The motor cover on a robot's turret is open at the back, where the cables come out. Something sturdy has to stand in that opening, so that a swinging hose or a fitter's elbow doesn't hit the leads behind.

It fixes to an upright pad with two M5 threads, 48 mm apart on a level line; take their middle as datum. The opening to be guarded reaches about 270 mm up from there, and the leads behind it about 235. The harness, in a sleeve 48 mm across, leaves on one side, so stay within 50 mm of the middle.

It should take 150 N at its upper end without bending for good. Fitters also want places to tie loose leads to it, some low and some high. It turns with the turret in a dusty shop. 400 pieces a year.

With only two screws at the foot, the guard is a cantilever, and bending at the screw line decides the thickness. At 84 mm wide and 4 thick, less two 5.5 mm holes, the section modulus is about 195 mm³. A push of 150 N at 240 mm gives 185 MPa, under the 235 of mild steel S235. At 3 mm it would be 329 MPa, and the guard would stay bent.

A strip is laser cut and given two bends, then powder-coated. It rises straight for 158 mm above the screws, leans in by 20° up to 240 mm, and ends in a 26 mm lip. The lip stiffens the free edge and turns it away from hands and hoses.

The leads decide the height. With a straight part of only 108 mm, the guard would end 194 mm above the screws, which leaves 76 mm of the opening free and the top 40 mm of the leads unguarded. With 158 mm the lip lies above the leads. Its top is at 244 mm, and the 26 mm of the opening that stay free over it have no leads behind them.

Half the width is 42 mm, which keeps the sleeve's side open.

For ties there are two 9 mm holes, 60 mm above the screws and 44 apart, and two 6 mm holes one above the other on the sloping part.

CAD program (CadQuery, mm):

```python
"""Harness guard.

It is drawn in the turret's frame, with Z up and its outer side toward -X. The brief's datum, the middle between the two screws on the pad's face, lies at (-170, 51.9, 390).
"""

import math
import cadquery as cq

CLEAR = {3: 3.4, 4: 4.5, 5: 5.5, 6: 6.6, 8: 9, 10: 11, 12: 13.5}

TURRET_LEFT = 35
HOOD_REAR = -174
HOOD_WALL = 3.5
HOOD_LEAN = 0.03


def on_facet(point, normal, near, wall):
    """The place under a cover's wall that is nearest to a point, and the wall's normal."""
    normal, near = cq.Vector(normal).normalized(), cq.Vector(near)
    return near - normal * ((near - cq.Vector(point)).dot(normal) + wall), normal


GUARD_THICK, GUARD_TIES = 4, (60, 20, 36)  # holes for cable ties, along the first and the second leg
ORIGIN, OUTWARD = on_facet((HOOD_REAR, TURRET_LEFT, 0), (-1, HOOD_LEAN, 0), (HOOD_REAR, 52, 390), HOOD_WALL)
GUARD_PLANE = cq.Plane(ORIGIN, xDir=-OUTWARD, normal=cq.Vector(0, 0, 1).cross(OUTWARD))
GUARD_FACE = cq.Plane(ORIGIN, xDir=GUARD_PLANE.zDir, normal=OUTWARD)
GUARD = ((0, -10), (0, 158), (30, 240), (56, 240))  # the lip lies above the leads, which reach 235

# The outer side of the strip, GUARD_THICK to the left of the path
slant = math.atan2(240 - 158, 30)
outer = (
    (-GUARD_THICK, -10),
    (-GUARD_THICK, 158 + GUARD_THICK * math.tan((math.pi / 2 - slant) / 2)),
    (30 - GUARD_THICK * math.tan(slant / 2), 240 + GUARD_THICK),
    (56, 240 + GUARD_THICK),
)

part = cq.Workplane(GUARD_PLANE).polyline([*GUARD, *outer[::-1]]).close().extrude(42, both=True)

# Bends
for side, radius in ((GUARD, GUARD_THICK), (outer, 2 * GUARD_THICK)):
    for u, v in side[1:3]:
        corner = GUARD_PLANE.toWorldCoords((u, v, 0)).toTuple()
        part = part.edges(cq.selectors.NearestToPointSelector(corner)).fillet(radius)

# Screw holes, and the access holes for cable ties on the first leg
part = (
    part.copyWorkplane(cq.Workplane(GUARD_FACE).workplane(offset=GUARD_THICK))
    .pushPoints([(-24, 0), (24, 0)])
    .hole(CLEAR[5])
)
part = (
    part.copyWorkplane(cq.Workplane(GUARD_FACE).workplane(offset=GUARD_THICK))
    .pushPoints([(-22, GUARD_TIES[0]), (22, GUARD_TIES[0])])
    .hole(9)
)

# Holes for cable ties on the second leg
slant_from = GUARD_PLANE.toWorldCoords((0, 158, 0))
slant_normal = GUARD_PLANE.toWorldCoords((-math.sin(slant), math.cos(slant), 0)) - ORIGIN
GUARD_SLANT = cq.Plane(slant_from, xDir=GUARD_PLANE.zDir, normal=slant_normal)
part = (
    part.copyWorkplane(cq.Workplane(GUARD_SLANT).workplane(offset=GUARD_THICK))
    .pushPoints([(0, v) for v in GUARD_TIES[1:]])
    .hole(6)
)

result = part
```
